This piece bolts a servo motor to its machine and holds the front bearing and shaft seal. Take the mounting face as datum, with plus toward the motor.

Machine side: 140 mm square; spigot 130 j6, 3.5 high; four 11 mm holes on a 165 circle and four M8 threads on a 130 circle, all on the diagonals.

Motor side: the housing starts at 17, with a 125 H7 bore sealed by a 122 x 2 O-ring. Eight M6 screws enter it from the front on a 142 circle, 15° either side of the diagonals; nothing may stand above the mounting face there.

Inside: bearing 35 x 72 x 17 from 14 to 31, free to slide, with a 3 mm wave spring in front of it; seal 35 x 52 x 7 ahead of that. Winding resin begins at 40.5.

The bearing carries 1,590 N across. Coolant mist outside. 3,000 a year.

Thick rim, deep boss and accurate seats suit a gravity die casting in A356, turned from both sides. The load is mild: 1,590 / (72 × 17) = 1.3 MPa on the bearing seat.

The boss reaches 32 mm behind the face, so it covers the whole bearing and stays 8.5 mm clear of the resin. Its wall is 6 mm. Eight drafted pockets between 5 mm ribs take out metal between boss and register, and leave at least 7 mm of floor behind the front recess.

The M6 heads sit in 8 mm counterbores, 2 mm below the mounting face. The M8 holes cut the spigot's edge, so each gets a 12 mm spot face down to the mounting face.

The register is 124.98 mm, with a groove that squeezes the 2 mm O-ring by 25%. Spigot, bearing seat and seal bore are toleranced to run true to it.

The model, in build123d:

```python
"""Front flange."""

import math
from build123d import *

FLANGE = 140
FLANGE_T = 17
FLANGE_R = 10
FLANGE_DRAFT = 1.5
SPIGOT_D = 130
SPIGOT_H = 3.5
RECESS_D = 98
RECESS_Z = 2
HUB_FACE_D = 80  # a fine step in the recess
HUB_FACE_STEP = 0.3
MOUNT_PCD = 165
MOUNT_HOLE = 11
FACE_PCD = 130  # four spot-faced holes, tapped M8
FACE_SPOT_D = 12
FACE_THREAD_L = 10
TIE_PCD = 142  # eight M6 into each end of the housing
TIE_SPREAD = 15  # each side of a diagonal
TIE_HOLE = 6.6
TIE_SINK_D = 11
TIE_SINK = 8
BOSS_D = 84
BOSS_END_Z = 32
FLANGE_REGISTER_L = 7
FLANGE_POCKETS = 8
FLANGE_POCKET_R = (44, 56.5)
FLANGE_POCKET_Z = 9
FLANGE_RIB = 5
POCKET_DRAFT = 3
REGISTER_D = 125
REGISTER_PLAY = 0.02
ORING_D = 122
ORING_GROOVE_W = 2.8
ORING_OFFSET = 3.8  # from the end of the housing
SEAL = (35, 52, 7)
SEAL_SHOULDER_D = 46
FRONT_BEARING = (35, 72, 17)
FRONT_BEARING_Z = 14
BORE_OVER = 0.01  # on the radius: the 72.02 mm bore is the middle of G6
WAVE = (71.6, 61, 0.8, 3)  # outside, inside, sheet, fitted height
SCREWS = {3: (5.5, 2.5, 0.5, 2.5, 3.4), 4: (7, 3, 0.7, 3.3, 4.5), 5: (8.5, 4, 0.8, 4.2, 5.5), 6: (10, 5, 1, 5, 6.6), 8: (13, 6, 1.25, 6.8, 9), 10: (16, 8, 1.5, 8.5, 11)}
DRILL_POINT = 118
ON_BASE = (Align.CENTER, Align.CENTER, Align.MIN)


def tan(degrees):
    return math.tan(math.radians(degrees))


def polar(radius, degrees):
    return radius * math.cos(math.radians(degrees)), radius * math.sin(math.radians(degrees))


def circle_of(pcd, count, start=0):
    return [polar(pcd / 2, start + 360 * k / count) for k in range(count)]


TIE_HOLES = [polar(TIE_PCD / 2, 45 + 90 * k + side * TIE_SPREAD) for k in range(4) for side in (-1, 1)]
MOUNT_HOLES = circle_of(MOUNT_PCD, 4, 45)
FACE_HOLES = circle_of(FACE_PCD, 4, 45)


def section(points):
    """A half section, as (radius, z), to revolve about z."""
    with BuildSketch(Plane.XZ) as half:
        with BuildLine():
            Polyline(*points, close=True)
        make_face()
    return half.sketch


def drill_depth(size, thread):
    """The tap drill's full diameter runs three pitches past the thread."""
    return thread + 3 * SCREWS[size][2]


def tapped_hole(size, thread):
    """A blind tapped hole, from z = 0 into +z."""
    core, depth = SCREWS[size][3] / 2, drill_depth(size, thread)
    with BuildPart() as hole:
        revolve(section([(0, 0), (size / 2, 0), (size / 2, thread), (core, thread), (core, depth), (0, depth + core / tan(DRILL_POINT / 2))]), Axis.Z)
    return hole.part


def facing_front(points, z):
    return [Location((x, y, z), (180, 0, 0)) for x, y in points]


def cast_pockets(count, radii, rib, top, floor, corner):
    """Drafted pockets between radial ribs, from z = top down to the floor."""
    with BuildPart() as pockets:
        with BuildSketch(Plane.XY.offset(top)) as plan:
            Circle(radii[1])
            Circle(radii[0], mode=Mode.SUBTRACT)
            with PolarLocations(sum(radii) / 2, count):
                Rectangle(radii[1], rib, mode=Mode.SUBTRACT)
            fillet(plan.vertices(), corner)
        extrude(amount=floor - top, taper=POCKET_DRAFT)
        fillet(pockets.edges().group_by(Axis.Z)[0], corner / 2)
    return pockets.part


def flange_block(front, back):
    """The flange's cast rim between two faces."""
    grow = -front * tan(FLANGE_DRAFT)
    with BuildPart() as block:
        with BuildSketch(Plane.XY.offset(front)):
            RectangleRounded(FLANGE + 2 * grow, FLANGE + 2 * grow, FLANGE_R + grow)
        extrude(amount=back - front, taper=FLANGE_DRAFT)
    return block.part


def flange_pockets():
    return cast_pockets(FLANGE_POCKETS, FLANGE_POCKET_R, FLANGE_RIB, FLANGE_T + FLANGE_REGISTER_L, FLANGE_POCKET_Z, 4)


register, register_end = (REGISTER_D - REGISTER_PLAY) / 2, FLANGE_T + FLANGE_REGISTER_L
groove = FLANGE_T + ORING_OFFSET - ORING_GROOVE_W / 2
bearing, seal, spring_z = FRONT_BEARING[1] / 2 + BORE_OVER, SEAL[1] / 2, FRONT_BEARING_Z - WAVE[3]
hub_face, seal_end = RECESS_Z + HUB_FACE_STEP, RECESS_Z + HUB_FACE_STEP + SEAL[2]
with BuildPart() as flange:
    add(flange_block(0, FLANGE_T))
    # Spigot
    revolve(section([(0, 0), (SPIGOT_D / 2, 0), (SPIGOT_D / 2, 0.6 - SPIGOT_H), (SPIGOT_D / 2 - 0.6, -SPIGOT_H), (0, -SPIGOT_H)]), Axis.Z)
    # Register with its O-ring groove, and the bearing boss
    revolve(section([(0, FLANGE_T), (register, FLANGE_T), (register, groove), (ORING_D / 2, groove), (ORING_D / 2, groove + ORING_GROOVE_W),
                     (register, groove + ORING_GROOVE_W), (register, register_end - 0.5), (register - 0.5, register_end), (BOSS_D / 2, register_end),
                     (BOSS_D / 2, BOSS_END_Z - 0.5), (BOSS_D / 2 - 0.5, BOSS_END_Z), (0, BOSS_END_Z)]), Axis.Z)
    add(flange_pockets(), mode=Mode.SUBTRACT)
    # Recess, seal bore and bearing bore
    revolve(section([(0, -SPIGOT_H), (RECESS_D / 2 + 0.8, -SPIGOT_H), (RECESS_D / 2, 0.8 - SPIGOT_H), (RECESS_D / 2, RECESS_Z),
                     (HUB_FACE_D / 2 + HUB_FACE_STEP, RECESS_Z), (HUB_FACE_D / 2, hub_face), (seal + 0.3, hub_face), (seal, hub_face + 0.8), (seal, seal_end),
                     (SEAL_SHOULDER_D / 2, seal_end), (SEAL_SHOULDER_D / 2, spring_z), (bearing, spring_z), (bearing, BOSS_END_Z - 0.8),
                     (bearing + 0.8, BOSS_END_Z), (0, BOSS_END_Z)]), Axis.Z, mode=Mode.SUBTRACT)
    with Locations(*MOUNT_HOLES):
        Cylinder(MOUNT_HOLE / 2, FLANGE_T, align=ON_BASE, mode=Mode.SUBTRACT)
    with Locations(*facing_front(TIE_HOLES, 0)):
        CounterBoreHole(TIE_HOLE / 2, TIE_SINK_D / 2, TIE_SINK, FLANGE_T)
    with Locations(*facing_front(FACE_HOLES, 0)):
        Cylinder(FACE_SPOT_D / 2, SPIGOT_H, align=ON_BASE, mode=Mode.SUBTRACT)
    hole = tapped_hole(8, FACE_THREAD_L)
    with Locations(*FACE_HOLES):
        add(hole, mode=Mode.SUBTRACT)

result = flange.part
```
